A vertical ball-screw lift needs a cushion at the top of its stroke, for the rare case that the end switch fails.

- Above is the flat underside of a bearing housing, a ring of 41 mm inside and 56 mm outside diameter.
- Below, a steel nut housing rises at up to 16.5 mm/s. Its top face has a 40 mm bore in the middle.
- The faces are 2 mm apart at the end of the permitted stroke.
- A 25 mm screw turns through the middle and must never be touched.
- The drive is limited to 14 kN.
- Dry, indoors, with some grease about.
- 200 needed each year.

The two faces overlap in a ring, so the cushion is a ring: 42 mm inside, 55 outside and 2 mm thick, filling the gap at the end of the stroke. The bore stays 8.5 mm clear of the screw all round.

It is laser-cut from nitrile rubber sheet, which needs no mould and withstands the screw's grease, where natural rubber would swell. It is glued to the still face above so that it can't drop onto the screw. Its area is 990 mm², so the full 14 kN would press it with 14 MPa. Rubber this thin flattens at that pressure. It softens the first touch, the steel behind it takes the force, and it is checked after any such hit.

The model, in OpenSCAD:

```openscad
// Top buffer.

$fn = 96;

STROKE = 80;
NUT_D = 40;
NUT_BLOCK_Z = [94, 141];
HOUSING_D = 57;
HOUSING_LOW = 223;

eps = 0.01;

bore = NUT_D + 2;
outside = HOUSING_D - 2;
width = HOUSING_LOW - NUT_BLOCK_Z[1] - STROKE;

difference() {
    cylinder(d = outside, h = width);
    translate([0, 0, -eps])
        cylinder(d = bore, h = width + 2 * eps);
}
```
